The left drive wheel of an indoor robot hangs on this arm, which lets it fall 10 mm where the floor drops away. Measured from the wheel's axis at the gearhead's flange face (x outboard, y rearward, z up, mm), the 60 mm gearhead has a 40 mm pilot 3 mm high and four M5 threads on a 52 mm circle at 45 degrees; the arm turns with a level steel sleeve, 20 mm across, at y −92, z −17; and a 23 mm coil spring presses down at x −22, y 55 on a face at z −15, round a fixed upright 10 mm stud, with 18 mm rubber stops above and below. The wheel's disc turns at x 16, the tyre can push up with 260 N, the motor's peak torque behind the gearhead is 9.2 N m at the 150 mm wheel, and 120 are needed a year.

Gearhead, pivot and spring must keep their places to each other, so I make the arm from one piece of 5 mm S235 steel, laser-cut with one bend. The upright web lies on the gearhead's flange. With 5 mm screw heads it reaches x 10, clear of the wheel's disc at 16. Its 40.3 mm hole takes the pilot, and the web stands 33 mm above and below the axis, so it backs the whole flange.

The spring's seat is a tab 26 mm wide, bent inboard. When the tyre pushes up with 260 N, spring and upper stop together take 260 x 92 / 147 = 163 N. In reverse or braking at peak torque, the floor also pushes the tyre rearward with 9.2 / 0.075 = 123 N, 58 mm below the pivot, and adds 123 x 58 / 147 = 49 N. At 22 mm from the web these 212 N make 4.7 N m on 108 mm3, or 43 MPa, far below the 235 MPa at which the steel yields.

The stud stands still while the tab swings 6.2 degrees and shifts nearly 1 mm along the arm. Its hole is therefore 13 mm for the 10 mm stud. The sleeve is welded into a 20.2 mm hole, and the arm is zinc-plated afterwards.

The part in CadQuery (millimetres):

```python
"""Left swing arm. Carries the gearhead; a tab behind the axle takes the spring.

The origin lies on the floor in the robot's middle; the wheel's axis meets the gearhead's flange face at (178, 0, 75).
"""

import math
import cadquery as cq

CLEAR = {3: 3.4, 4: 4.5, 5: 5.5, 6: 6.6, 8: 9}  # clearance holes; a hole at a screw's own diameter is tapped


def polar(radius, *angles):
    return [(radius * math.cos(math.radians(a)), radius * math.sin(math.radians(a))) for a in angles]


WHEEL_D = 150
AXLE_Z = WHEEL_D / 2
GEAR_FACE = 178
GEAR_PILOT = 40
GEAR_HOLES = polar(26, 45, 135, 225, 315)
SWING_T = 5
SWING_HALF = 33
SWING_NOSE = 15
PIVOT_Y = -92
PIVOT_Z = 58
SLEEVE_SEAT = 20
SPRING_X, SPRING_Y, SPRING_Z, SPRING_TAB = 156, 55, 60, 26
STUD_D = 10
STUD_PLAY = 3


def bent(plane, start, corner, end, thickness):
    """The section of a sheet with this outer corner, bent up at an inside radius of one thickness."""
    (x, z), t = corner, thickness
    return (
        plane.moveTo(start, z)
        .lineTo(x - 2 * t, z)
        .tangentArcPoint((x, z + 2 * t), relative=False)
        .lineTo(x, end)
        .lineTo(x - t, end)
        .lineTo(x - t, z + 2 * t)
        .tangentArcPoint((x - 2 * t, z + t), relative=False)
        .lineTo(start, z + t)
        .close()
    )


nose, tail, low, high = PIVOT_Y - SWING_NOSE, SPRING_Y + SPRING_TAB / 2, AXLE_Z - SWING_HALF, AXLE_Z + SWING_HALF
outline = [
    (nose, low), (SWING_HALF, low), (SWING_HALF, AXLE_Z), (tail - SPRING_TAB, AXLE_Z),
    (tail - SPRING_TAB, SPRING_Z + SWING_T), (tail, SPRING_Z + SWING_T),
    (tail, AXLE_Z + SWING_NOSE), (SWING_HALF, high), (-SWING_HALF, high), (nose, PIVOT_Z + SWING_NOSE),
]

web = (
    cq.Workplane("YZ", origin=(GEAR_FACE, 0, 0))
    .polyline(outline)
    .close()
    .extrude(SWING_T)
    .edges("|X")
    .filter(lambda e: e.Center().y < 0 or not SPRING_Z < e.Center().z < AXLE_Z + 0.1)
    .fillet(10)
    .edges("|X")
    .filter(lambda e: e.Center().y > 0 and abs(e.Center().z - AXLE_Z) < 0.1)
    .fillet(4)
)

tab = (
    bent(
        cq.Workplane("XZ", origin=(0, tail, 0)),
        SPRING_X - SPRING_TAB / 2,
        (GEAR_FACE + SWING_T, SPRING_Z - SWING_T),
        AXLE_Z,
        SWING_T,
    )
    .extrude(SPRING_TAB)
    .edges("|Z and <X")
    .fillet(8)
)

result = (
    web.union(tab)
    .copyWorkplane(cq.Workplane("YZ", origin=(GEAR_FACE + SWING_T, 0, 0)))
    .pushPoints([(0, AXLE_Z)])
    .hole(GEAR_PILOT + 0.3)
    .pushPoints([(y, z + AXLE_Z) for y, z in GEAR_HOLES])
    .hole(CLEAR[5])
    .pushPoints([(PIVOT_Y, PIVOT_Z)])
    .hole(SLEEVE_SEAT + 0.2)
    .copyWorkplane(cq.Workplane("XY", origin=(0, 0, SPRING_Z)))
    .pushPoints([(SPRING_X, SPRING_Y)])
    .hole(STUD_D + STUD_PLAY)
)
```
